Fast compound gear, first after the motor in a small servo. 100,000 a year.

It spins at up to 2,300 rpm on a fixed 1.2 mm steel pin, with grease, and carries 9 mN m at stall. Heights start at its underside, z = 0. A fixed thrust face, 3 dia., lies at z -0.1 in a round nest of 12.65 dia. whose floor is at z -0.25. Another gear rests on top of this one, with its underside at z 3.1, and turns at a different speed.

The motor's brass pinion has 9 teeth, module 0.25, shift 0.4, at 7.1 mm centres, with teeth from z -0.05 to 1.25; reduce 47:9. The next wheel is acetal with 40 teeth, module 0.3, at 7.5 mm centres, from z 1.25 to 2.75; reduce 40:9. Both lie on the same side. The car is damp, and a little backlash here costs no accuracy at the output.

With only 9 mN m to carry, plain nylon is strong enough for brief stalls, and it meets brass in one mesh and acetal in the other. It swells in damp air, so the motor mesh has 0.05 mm of backlash. For PA6 that is too little: each 1% of growth takes about 0.05 mm, and PA6 that stays wet grows by some 2%, so the mesh would bind. The gear is moulded in PA12 instead, which is about as strong as damp PA6, grows by only about 0.5% and so takes half of the backlash.

The ratios give a 47-tooth wheel and a 9-tooth pinion, moulded as one. The wheel is 0.9 mm thick and 12.25 mm over its tips, which leaves 0.2 mm all round in the nest and 0.35 mm below the next wheel. The pinion's positive shift of 0.4 thickens its few teeth and leaves about 0.47 mm of wall between their roots and the 1.24 mm bore.

The gear is 3.0 mm tall, for 0.1 mm of play under its neighbour. Its last 0.15 mm is a plain round face, so the gear above bears on a smooth ring instead of tooth ends. Three gates feed the wheel from below, in wells 0.25 mm deep, so their stubs cannot rub on the nest.

CAD program (FreeCAD, mm):

```python
"""First gear, moulded in PA12: wet PA6 would swell until the motor mesh binds."""

import math

import FreeCAD as App
import Part
from FreeCAD import Vector

NEST_FLOOR = 17.8  # this and the gears' heights below count from the servo's bottom face; the gear itself is drawn with its underside at z = 0


class Stage:
    def __init__(self, module, pinion, wheel, centres, shift, backlash, face, toward):
        self.module = module
        self.pinion = pinion
        self.wheel = wheel
        self.centres = centres
        self.shift = shift  # the pinion's
        self.backlash = backlash
        self.face = face
        self.toward = toward  # the way from pinion to wheel


STAGE_1 = Stage(0.25, 9, 47, 7.1, 0.4, 0.2, 0.9, 0)  # motor to first gear
STAGE_2 = Stage(0.3, 9, 40, 7.5, 0.4, 0.15, 1.5, 180)  # first to second gear
PINION, WHEEL = True, False
PRESSURE_ANGLE = 20
DEDENDUM, ROOT_GAP, PINION_THINNING = 1.25, 0.25, 0.04  # in modules, like the backlash, whose rest comes off the wheel
LEVEL_GAP, END_PLAY = 0.35, 0.1  # between wheels that pass over each other; at each thrust face
THRUST_HIGH = 0.15
PIN_D, PIN_PLAY = 1.2, 0.04  # the play is in the gears, on the diameter
LEAD_IN = 0.3
GATES, GATE_WELL_D, GATE_WELL_DEEP = 3, 1.4, 0.25  # pin gates in a ring, sunk so that their stubs touch nothing
FIRST_GATE_R = 2.6


def involute(angle):
    return math.tan(angle) - angle


def wheel_shift(stage):
    """The profile shift with which the wheel meets its pinion at the stage's centres."""
    angle, count = math.radians(PRESSURE_ANGLE), stage.pinion + stage.wheel
    working = math.acos(stage.module * count / 2 * math.cos(angle) / stage.centres)
    return (involute(working) - involute(angle)) * count / (2 * math.tan(angle)) - stage.shift


def pinion_root(stage):
    return stage.module * (stage.pinion / 2 + stage.shift - DEDENDUM)


def wheel_root(stage):
    return stage.module * (stage.wheel / 2 + wheel_shift(stage) - DEDENDUM)


def pinion_tip(stage):
    return stage.centres - wheel_root(stage) - ROOT_GAP * stage.module


def wheel_tip(stage):
    return stage.centres - pinion_root(stage) - ROOT_GAP * stage.module


FIRST_Z = NEST_FLOOR + THRUST_HIGH + END_PLAY  # the undersides of the three gears
SECOND_Z = FIRST_Z + STAGE_1.face + LEVEL_GAP
THIRD_Z = SECOND_Z + STAGE_2.face + LEVEL_GAP


def polar(radius, angle):
    return radius * math.cos(math.radians(angle)), radius * math.sin(math.radians(angle))


def turned(points, x=0.0, y=0.0):
    """The (radius, z) points turned about an upright axis."""
    outline = [Vector(x + r, y, z) for r, z in points]
    profile = Part.Face(Part.makePolygon(outline + outline[:1]))
    return profile.revolve(Vector(x, y, 0), Vector(0, 0, 1), 360)


def bore(d, mouth, end, x=0.0, y=0.0, lead=LEAD_IN):
    """An upright hole from its mouth to its end, d across, with a lead-in."""
    r = d / 2
    return turned([(0, mouth), (r + 0.6 * lead, mouth), (r, mouth + math.copysign(lead, end - mouth)), (r, end), (0, end)], x, y)


def teeth(z, stage, pinion):
    """The involute outline of a stage's pinion or wheel, with full-round roots. The pinion turns a tooth to the wheel, and that a gap to it."""
    count, shift = (stage.pinion, stage.shift) if pinion else (stage.wheel, wheel_shift(stage))
    root, tip = (pinion_root(stage), pinion_tip(stage)) if pinion else (wheel_root(stage), wheel_tip(stage))
    angle, step = math.radians(PRESSURE_ANGLE), 360 / count
    base = stage.module * count / 2 * math.cos(angle)
    thinning = PINION_THINNING if pinion else stage.backlash - PINION_THINNING
    half = (math.pi / 2 + 2 * shift * math.tan(angle) - thinning) / count + involute(angle)
    foot, top = (math.sqrt((r / base) ** 2 - 1) for r in (max(base, root + 0.4 * stage.module), tip))
    rolls = [foot + (top - foot) * share for share in (0, 0.3, 0.5, 0.78, 1)]
    flank = [(base * math.hypot(1, roll), math.degrees(half - involute(math.atan(roll)))) for roll in rolls]
    edges = []
    for k in range(count):
        middle = stage.toward + step * k + (0 if pinion else 180 + step / 2)
        points = [
            *[polar(r, middle - a) for r, a in flank], polar(tip, middle), *[polar(r, middle + a) for r, a in flank[::-1]],
            polar(root, middle + step / 2), polar(flank[0][0], middle + step - flank[0][1]),
        ]
        points = [Vector(px, py, z) for px, py in points]
        for n in range(0, len(points) - 1, 2):
            edges.append(Part.Arc(*points[n:n + 3]).toShape())
    return Part.Face(Part.Wire(edges))


def toothed(stage, pinion, start, end):
    """Teeth from height start to end. At start, where they slide into mesh, their tips are chamfered."""
    tip = pinion_tip(stage) if pinion else wheel_tip(stage)
    way, land = math.copysign(1, end - start), 0.6 * stage.module
    rim = teeth(min(start, end), stage, pinion).extrude(Vector(0, 0, abs(end - start)))
    return rim.cut(turned([(tip - land, start), (tip + land, start), (tip + land, start + 2 * way * land)]))


def gate_places(radius):
    return [polar(radius, 360 * k / GATES) for k in range(GATES)]


def gate_wells(radius):
    """In a gear's underside."""
    r = GATE_WELL_D / 2
    return [turned([(0, 0), (r, 0), (r - 0.15, GATE_WELL_DEEP), (0, GATE_WELL_DEEP)], x, y) for x, y in gate_places(radius)]


def make_first_gear():
    top = THIRD_Z - END_PLAY - FIRST_Z
    wheel = toothed(STAGE_1, WHEEL, 0, STAGE_1.face)
    pinion = toothed(STAGE_2, PINION, top - THRUST_HIGH, STAGE_1.face)
    # the third gear bears here
    thrust = Part.makeCylinder(pinion_root(STAGE_2) - 0.03, THRUST_HIGH, Vector(0, 0, top - THRUST_HIGH))
    gear = wheel.fuse([pinion, thrust]).removeSplitter()
    return gear.cut([bore(PIN_D + PIN_PLAY, 0, top), *gate_wells(FIRST_GATE_R)])


result = make_first_gear()
Part.show(result)
```
